A rangefinder watches for people through a window in a robot's flared plastic skirt. The bezel holds the sensor and frames the window.

Datum: floor under the skirt's vertical axis; x left, y rearward, z up.
- Window: 36 × 58 mm, corner radius 6, centred at x −78, z 211, on the front.
- Skirt: 2.5 mm thick, round; outside radius 204 at z 160, 172 at z 210, 138 at z 270.
- Sensor board: 24 × 46 mm, its front face at (−78, −120, 211), looking forward and 15° upward.
- Two sensor eyes, 16 mm across and 12 long, stand 26 apart, one above the other. Two 2.9 tapping screws sit level, 16 apart.
- Sensor and bezel come away with the skirt, and no fixing shows outside.
- Indoor use with splashes; 20 a year.

The sensor's plane is flat and tilted, while the skirt curves and slopes, so the piece between them is a wedge with a curved front. Printing in PA12 makes that shape without a tool.

The bezel goes in from behind. Its plug is 0.6 mm smaller than the window on every side and stands 1.5 mm proud of the skirt. A flange laps 4 mm behind the wall all round. It follows the skirt's inner face with 0.15 mm left for glue, so no screw shows.

The tilted floor is 6 mm thick. Two 16.6 mm holes let the eyes through, and two 2.3 mm pilot holes take the board's screws. Ahead of the floor the plug is hollowed to 28 × 50 mm, which leaves 3.4 mm walls and an open view for both eyes.

CAD program (FreeCAD, mm):

```python
"""Right sensor bezel."""

import math
import FreeCAD as App
import Part
from FreeCAD import Vector

SHELL_WALL = 2.5
BELL_R = 226


def centred(mid, *rows):
    """Rows of a skin that is symmetric about x = 0, from (z, half width, front, back, fullness)."""
    return tuple((z, -half, half, front, back, mid, n) for z, half, front, back, n in rows)


SKIRT = centred(0, *[(z, r, -r, r, 2) for z, r in ((60, BELL_R), (90, BELL_R), (118, BELL_R), (135, 220), (160, 204), (210, 172), (270, 138), (335, 112))],
                (400, 99, -96, 95, 2), (465, 97, -90, 88, 2), (550, 109, -90, 93, 2.1), (630, 131, -94, 104, 2.2), (700, 146, -99, 113, 2.3),
                (765, 152, -101, 117, 2.4), (815, 148, -99, 115, 2.4), (870, 140, -94, 110, 2.4))
PILOT = 2.3
WINDOW_X, WINDOW_Z, WINDOW, WINDOW_R = 78, 211, (36, 58), 6
RANGER_Y, RANGER_TILT, RANGER_EYE, RANGER_SCREW = -120, 15, 13, 8  # they look from level up to a table's edge
X, Z = Vector(1, 0, 0), Vector(0, 0, 1)
FAR = 2000


def stations(rows):
    """How far along the skin each row lies, from 0 to 1, and the rate at which its sizes change there."""
    steps = [math.hypot(b[0] - a[0], max(abs(v - u) for u, v in zip(a[1:5], b[1:5]))) for a, b in zip(rows, rows[1:])]
    total = sum(steps)
    steps = [h / total for h in steps]
    rates = [[(v - u) / h for u, v in zip(a, b)] for a, b, h in zip(rows, rows[1:], steps)]
    inner = [[(p * k + q * h) / (h + k) if p * q else 0 for p, q in zip(a, b)] for a, b, h, k in zip(rates, rates[1:], steps, steps[1:])]
    run = [0]
    for h in steps:
        run.append(run[-1] + h)
    return run, [rates[0], *inner, rates[-1]]


RUN, SLOPES = stations(SKIRT)


def row_at(s):
    k = min(max(sum(r <= s for r in RUN) - 1, 0), len(SKIRT) - 2)
    h = RUN[k + 1] - RUN[k]
    t = (s - RUN[k]) / h
    return [(1 + 2 * t) * (1 - t) ** 2 * a + t * (1 - t) ** 2 * h * p + t * t * (3 - 2 * t) * b + t * t * (t - 1) * h * q
            for a, b, p, q in zip(SKIRT[k], SKIRT[k + 1], SLOPES[k], SLOPES[k + 1])]


def skin_point(s, angle):
    z, x0, x1, y0, y1, mid, n = row_at(s)
    c, d = math.cos(math.radians(angle)), math.sin(math.radians(angle))
    r = (abs(c) ** n + abs(d) ** n) ** (-1 / n)
    return Vector((x0 + x1) / 2 + (x1 - x0) / 2 * r * c, mid + (y1 - mid if d > 0 else mid - y0) * r * d, z)


def skin_normal(s, angle):
    around = skin_point(s, angle + 0.5) - skin_point(s, angle - 0.5)
    normal = around.cross(skin_point(s + 0.002, angle) - skin_point(s - 0.002, angle))
    normal.normalize()
    return normal


def skin_rings(inset, sections=48, around=32):
    """Rings of points on the skin, moved inward by inset."""
    for i in range(sections + 1):
        s, points = i / sections, []
        for k in range(around):
            angle = 360 * k / around
            points.append(skin_point(s, angle) - skin_normal(s, angle) * inset)
        if i in (0, sections):
            level = sum(p.z for p in points) / around
            points = [Vector(p.x, p.y, level) for p in points]
        yield points


def body(inset=0.0):
    """The smooth solid through the rows."""
    wires = []
    for ring in skin_rings(inset):
        curve = Part.BSplineCurve()
        curve.interpolate(Points=ring, PeriodicFlag=True, Parameters=[float(i) for i in range(len(ring) + 1)])
        wires.append(Part.Wire([curve.toShape()]))
    return Part.makeLoft(wires, True, False, False, 8)


def layer(outer, inner, within):
    """What lies between two insets of a skin, inside a trimming solid."""
    return body(outer).common(within).cut(body(inner))


RANGER = App.Placement(Vector(WINDOW_X, RANGER_Y, WINDOW_Z), App.Rotation(X, 90 - RANGER_TILT)).toMatrix()


def ahead(z):
    return Part.makeBox(200, 200, 100 - z, Vector(-100, -100, z)).transformed(RANGER)


def rod(start, d, length):
    return Part.makeCylinder(d / 2, length, start, Z).transformed(RANGER)


def window(grown):
    width, height = WINDOW[0] + 2 * grown, WINDOW[1] + 2 * grown
    box = Part.makeBox(width, FAR, height, Vector(WINDOW_X - width / 2, -FAR, WINDOW_Z - height / 2))
    return box.makeFillet(WINDOW_R + grown, [e for e in box.Edges if e.Length > FAR - 1])


def make_left_sensor_bezel():
    """Glued into its window from inside; it comes off with the skirt."""
    bezel = window(-0.6).common(ahead(0)).common(body(-1.5))
    bezel = bezel.fuse(layer(SHELL_WALL + 0.15, SHELL_WALL + 2, window(4))).removeSplitter()
    bezel = bezel.cut(window(-4).common(ahead(6)))
    for s in (1, -1):
        bezel = bezel.cut(rod(Vector(0, s * RANGER_EYE, 0), 16.6, 13))
        bezel = bezel.cut(rod(Vector(s * RANGER_SCREW, 0, 0), PILOT, 6))
    return bezel.removeSplitter()


part = make_left_sensor_bezel()

result = part.mirror(Vector(0, 0, 0), X)
Part.show(result)
```
